Four posts hold the upper deck of a small racing drone above its lower deck, and the front pair also carries the camera. Heights are from the post's lower face.

- The upper deck's underside lies at 28 mm.
- An M3 screw enters each end on the axis and reaches 6 mm in.
- An arm is clamped under the lower face. At full thrust it pulls on the lower screw with about 90 N.
- Soft camera brackets slide down the post and grip it by friction.
- The camera's clamp screw lies at 14.35 mm height, square to the post, with its axis 3.5 mm in front of the post's axis. A 1.5 mm hex key must pass the post to reach it.
- Posts are handled in repairs and used outdoors.
- We need 4,000 a year.

The hex key sets the diameter. It measures 0.87 mm from centre to corner, so the post's radius must stay under 3.5 − 0.87 = 2.63 mm. A 5 mm post leaves 0.13 mm, which is tight but free. It also leaves a 1 mm wall round the M3 thread.

That wall has 12.6 mm² of section, so 90 N makes about 7 MPa. 6061-T6 is more than strong enough, and it turns and taps well.

Each thread is 8 mm deep for a screw that enters 6 mm, so the screw never bottoms before the decks are tight. The middle 12 mm stay solid. The post is a plain cylinder, because the brackets slide along it. A 0.3 mm chamfer on both outer edges leads them on. It is turned from bar, tapped from both ends and anodised.

The model, in build123d:

```python
"""Standoff."""

from build123d import *

POST_D = 5
POST_L = 28
POST_THREAD = 8  # depth of the M3 in each end
UP = (Align.CENTER, Align.CENTER, Align.MIN)
DOWN = (Align.CENTER, Align.CENTER, Align.MAX)

with BuildPart() as post:
    Cylinder(POST_D / 2, POST_L, align=UP)
    chamfer(post.edges().filter_by(GeomType.CIRCLE), 0.3)
    Cylinder(1.5, POST_THREAD, align=UP, mode=Mode.SUBTRACT)
    with Locations((0, 0, POST_L)):
        Cylinder(1.5, POST_THREAD, align=DOWN, mode=Mode.SUBTRACT)

result = post.part
```
